Turning this upright pipe throttles the outlet of a protein skimmer and so sets its water level. Take as datum the seat in the valve's tee: above it the socket is 25.2 mm in bore and 18.5 mm deep, below it the waist is 22.7 mm. A 20 mm port enters the waist from the column's side, its axis 13.5 mm below the seat, and water leaves downward. A guide plate with a 26.2 mm hole has its top face at 144.5 mm and bears a scale, on which an index must run from two thirds open at 217 degrees to under a tenth at 138 degrees, with the port at 180. A 22 x 1.5 mm O-ring seals the socket and holds the setting. Seawater rises to 137 mm, and the knob, with a 25.6 mm pocket 2 mm deep, must stand at least 100 mm above it. Turning may take 0.5 N m. 1,500 a year.

Stock 25 x 2.8 mm PVC pipe is already close to the socket's size, stands seawater and needs only sawing, turning and a drilled dot.

- **Gate:** the lower 23.5 mm is turned to 22.4 mm, 0.15 mm a side in the waist, and mitred at 45 degrees. With the short side toward the port, all but 0.3 mm at the top of its 20 mm is clear; half a turn later the long side covers it.
- **Seat:** the step from gate to journal rests in the tee and carries the weight.
- **Journal:** 24.7 mm, 0.25 mm a side in the socket.
- **O-ring groove:** 22.8 mm across and 2 mm wide, 9 mm above the seat. The ring has 1.2 mm of room for its 1.5 mm cord, so it is squeezed 20%. Under the groove 1.7 mm of wall remains.
- **Length:** the top is at 269.5 mm, about 130 mm above the highest water.
- **Index:** a 1.5 mm dot, 5 mm above the scale and 107 degrees round from the gate's open side.

The part in OpenSCAD (millimetres):

```openscad
// Standpipe. z = 0 is the shoulder that rests in the tee; the wedge opens toward -x.

$fn = 96;
eps = 0.01;

BREAK = 0.5;
FOOT_H = 5;
BASE_T = 6;
DECK = FOOT_H + BASE_T;
PIPE_D = 25;
PIPE_WALL = 2.8;
PIPE_TOP = DECK + 322;
TEE_Z = DECK + 39;
TEE_L = 64;
TEE_DEPTH = 18.5;
STUB_BORE = 20;
// turned to run in the tee
JOURNAL_D = 24.7;
GATE_D = 22.4;
WEDGE = 45;
WEDGE_TURN = -70; // the dot's way along the scale closes the port from two thirds to under a tenth
PIPE_GLAND = [22.8, 2];
PIPE_RING_H = 9;
DOT_D = 1.5;
DOT_Z = DECK + 202;
DOT_ANGLE = 217;
MARK_DEPTH = 0.4;
WAIST = TEE_L / 2 - TEE_DEPTH;
SEAT_Z = TEE_Z + WAIST;
GATE_L = WAIST + STUB_BORE / 2;
JOURNAL_L = TEE_DEPTH + BREAK;

gland_d = PIPE_GLAND[0];
gland_w = PIPE_GLAND[1];
rise = PIPE_D / 2 * tan(WEDGE);

module gland() {
    translate([0, 0, PIPE_RING_H])
        linear_extrude(gland_w, center = true)
            difference() {
                circle(d = PIPE_D);
                circle(d = gland_d);
            }
}

module gate() {
    translate([0, 0, -GATE_L])
        cylinder(h = GATE_L + eps, d = GATE_D);
}

module pipe() {
    difference() {
        union() {
            difference() {
                cylinder(h = JOURNAL_L + eps, d = JOURNAL_D);
                gland();
            }
            translate([0, 0, JOURNAL_L])
                cylinder(h = PIPE_TOP - SEAT_Z - JOURNAL_L, d = PIPE_D);
            gate();
        }
        translate([0, 0, -GATE_L - eps])
            cylinder(h = GATE_L + PIPE_TOP - SEAT_Z + 2 * eps, d = PIPE_D - 2 * PIPE_WALL);
    }
}

module wedge() {
    translate([0, 0, TEE_Z - SEAT_Z])
        rotate([90, 0, 0])
            linear_extrude(2 * PIPE_D, center = true)
                polygon([[-PIPE_D / 2, rise], [-PIPE_D / 2, -rise], [PIPE_D / 2, -rise]]);
}

module dot() {
    rotate([0, 0, DOT_ANGLE - WEDGE_TURN])
        translate([PIPE_D / 2 - MARK_DEPTH, 0, DOT_Z - SEAT_Z])
            rotate([0, 90, 0])
                cylinder(h = MARK_DEPTH + eps, d = DOT_D);
}

difference() {
    pipe();
    wedge();
    dot();
}
```
